One arm carries the tilting head of a desk camera from the side of its body, and hides two 1.5 mm leads on their way up. Take the tilt axis as origin, in the common side plane of head and body: a hub of 14.97 with a 6 mm wire bore ends 1.1 outside that plane, with four M2 countersunk screws on an 11 circle at 45° and a 2 mm dowel 5.25 to the rear, 1.3 proud, and a 15 x 17 bearing ring must be clamped 1 inside the plane. The body, 58 below, has an upright round-ended slot 20.8 x 8 and 1.1 deep, M2.5 threads 6.4 above and below its centre, and a 15 x 6 window through which the leads are plugged in last. A hand's 100 N acts up to 59 inboard, or 3 N m about the axis; the head turns right beside the arm. 500 are made a year.

Bending decides the section. The hand gives 100 N x 61 mm = 6.1 N m, and I mill the arm from 6061-T6, 22 wide and 5.3 thick with round ends. The leads lie in a channel 7 wide, open to the outside so that they can be laid in, with 2.3 of metal behind it. The weakest section, through two cover screws, has about 28 mm³ of modulus and sees about 220 MPa, against 240 at yield.

The channel widens to 17.4 at both ends, for the hub's screws and for the plugs. A recess 1.25 deep round it takes a flush cover.

On the inner side, a pad 0.3 high seats on the body and so holds the arm 0.3 off the turning head. From it a step, 0.1 narrower than the body's slot, locates the arm and keeps it upright. A collar of 16.8 reaches in to clamp the bearing ring. The window's edge is chamfered where the leads bend over it.

The model, in build123d:

```python
"""Arm. Origin on the tilt axis in the arm's inner face, 0.3 outside the side plane of head and body; x to the rear, y up, z outward."""

from math import cos, radians, sin, tan
from build123d import *

EDGE, LEAD = 0.5, 0.3  # chamfers on edges that show, and lead-ins
ARM_W, ARM_T, ARM_SPAN, ARM_GAP = 22, 5.3, 59, 0.3
CLEAR = {2: 2.4, 2.5: 2.9, 3: 3.4}
SINK = {2: 4.5, 2.5: 5.6}  # ISO 10642 countersinks
POINT = 118
DOWEL_HOLE = 2.03
DOWEL_MOUTH = 2.4
HORN_PCD = 11
HORN_HOLES = [(HORN_PCD / 2 * cos(radians(a)), HORN_PCD / 2 * sin(radians(a))) for a in range(45, 360, 90)]
HUB_HOLE = 2.2
TILT_BORE = 15
CHANNEL_W, CHANNEL_D, CHANNEL_L, CHANNEL_Z = 7, 17.4, 64.5, 2.3
COVER_W = 19.8
COVER_RECESS = 1.25
COVER_PITCH = (12.4, 36)
COVER_Z, COVER_MOUTH = ARM_T - COVER_RECESS, 2.8  # the mouths of the threads clear the screws' heads
COVER_SCREWS = [(x * COVER_PITCH[0] / 2, (y * COVER_PITCH[1] - ARM_SPAN) / 2) for x in (-1, 1) for y in (-1, 1)]
ROOT_Y, ROOT_PITCH, ROOT_PAD, ROOT_STEP_W, ROOT_STEP_H = -58, 12.8, (22.5, 20), 8, 1
ROOT_PLAY = 0.1
ROOT_WINDOW = (15, 6, 2.5)
ROOT_SCREWS = [(0, -ROOT_PITCH / 2), (0, ROOT_PITCH / 2)]
ARM_SCREWS = [(x, ROOT_Y + y) for x, y in ROOT_SCREWS]
ARM_STEP, ARM_SOCKET = ARM_GAP + ROOT_STEP_H, 0.8
WIRE_BORE, WIRE_EDGE, ROOT_EDGE, ROOT_EDGE_L = 6, 0.2, 0.4, 12
TILT_COLLAR_D = 16.8
TILT_DOWEL = (5.25, 0)
DOWN = (Align.CENTER, Align.CENTER, Align.MAX)


def level(z):
    return Plane.XY.offset(z)


def edges_at(part, z):
    return part.edges().filter_by(Plane.XY).filter_by_position(Axis.Z, z - 1e-3, z + 1e-3)


def rim(part, z):
    """The outer edges of the largest flat face at that height."""
    return part.faces().filter_by(Plane.XY).filter_by_position(Axis.Z, z - 1e-3, z + 1e-3).sort_by(SortBy.AREA)[-1].outer_wire().edges()


def ring(part, d, z):
    """The round edge of that diameter at that height."""
    return [e for e in edges_at(part, z).filter_by(GeomType.CIRCLE) if abs(2 * e.radius - d) < 1e-3]


def corners(sketch):
    """The vertices of a sketch at which its outline has a kink."""
    ways = lambda v: [e.tangent_at(t) for e in sketch.edges() for t in (0, 1) if (e.position_at(t) - Vector(v)).length < 1e-5]
    return [v for v in sketch.vertices() if len(w := ways(v)) == 2 and w[0].cross(w[1]).length > 0.02]


def root_step(play=0):
    """The step that locates and clocks the arm in the side of the body."""
    with BuildSketch(mode=Mode.PRIVATE) as s:
        SlotCenterToCenter(ROOT_PITCH, ROOT_STEP_W - play, rotation=90)
    return s.sketch


def root_window():
    """Through arm and shell: the head's two plugs go into the controller here, once the body is shut."""
    with BuildSketch(mode=Mode.PRIVATE) as s:
        RectangleRounded(*ROOT_WINDOW)
    return s.sketch


def arm_outline(width=ARM_W):
    with BuildSketch(mode=Mode.PRIVATE) as s:
        with Locations((0, -ARM_SPAN / 2)):
            SlotCenterToCenter(ARM_SPAN, width, rotation=90)
    return s.sketch


def root_pad():
    with BuildSketch(mode=Mode.PRIVATE) as s:
        with Locations((0, ROOT_Y)):
            SlotOverall(*ROOT_PAD, rotation=90)
    return s.sketch


def channel():
    """The leads' way, with room for the hub screws at its upper end and for the plugs at its root."""
    with BuildSketch(mode=Mode.PRIVATE) as s:
        with Locations((0, 0), (0, ROOT_Y)):
            Circle(CHANNEL_D / 2)
        SlotCenterPoint((0, -CHANNEL_L / 2), (0, 0), CHANNEL_W)
        fillet(corners(s), 2)
    return s.sketch


def root_edge():
    """The part of the root's window whose edges are chamfered: the leads bend over them."""
    with BuildSketch(mode=Mode.PRIVATE) as s:
        with Locations((0, ROOT_Y)):
            RectangleRounded(ROOT_EDGE_L, *ROOT_WINDOW[1:])
    return s.sketch


with BuildPart() as arm:
    extrude(arm_outline(), ARM_T)
    chamfer(rim(arm, ARM_T), EDGE)
    chamfer(rim(arm, 0), LEAD)
    extrude(root_pad(), -ARM_GAP)
    extrude(Pos(0, ROOT_Y) * root_step(ROOT_PLAY), -ARM_STEP)
    chamfer(rim(arm, -ARM_STEP), LEAD)
    Cylinder(TILT_COLLAR_D / 2, ARM_STEP, align=DOWN)  # reaches the outer bearing's inner ring
    with Locations((0, 0, -ARM_STEP)):
        Hole(TILT_BORE / 2, ARM_STEP + ARM_SOCKET)
    chamfer(ring(arm, TILT_BORE, -ARM_STEP), LEAD)
    extrude(level(ARM_T) * arm_outline(COVER_W), -COVER_RECESS, mode=Mode.SUBTRACT)
    extrude(level(CHANNEL_Z) * channel(), ARM_T, mode=Mode.SUBTRACT)
    Hole(WIRE_BORE / 2)
    extrude(Pos(0, ROOT_Y) * root_window(), ARM_T, both=True, mode=Mode.SUBTRACT)
    chamfer(ring(arm, WIRE_BORE, CHANNEL_Z), WIRE_EDGE)
    extrude(level(CHANNEL_Z - ROOT_EDGE) * root_edge(), ROOT_EDGE, taper=-45, mode=Mode.SUBTRACT)
    with Locations(*[(x, y, COVER_Z) for x, y in COVER_SCREWS]):
        CounterSinkHole(2 / 2, COVER_MOUTH / 2, counter_sink_angle=90)
    with Locations(Location((*TILT_DOWEL, ARM_SOCKET), (180, 0, 0))):
        Hole(DOWEL_HOLE / 2)
        Cone(0, DOWEL_MOUTH / 2, DOWEL_MOUTH / 2 / tan(radians(POINT / 2)), align=DOWN, mode=Mode.SUBTRACT)
    with Locations(*[(x, y, CHANNEL_Z) for x, y in HORN_HOLES]):
        CounterSinkHole(HUB_HOLE / 2, SINK[2] / 2, counter_sink_angle=90)
    with Locations(*[(x, y, CHANNEL_Z) for x, y in ARM_SCREWS]):
        CounterSinkHole(CLEAR[2.5] / 2, SINK[2.5] / 2, counter_sink_angle=90)

result = arm.part
```
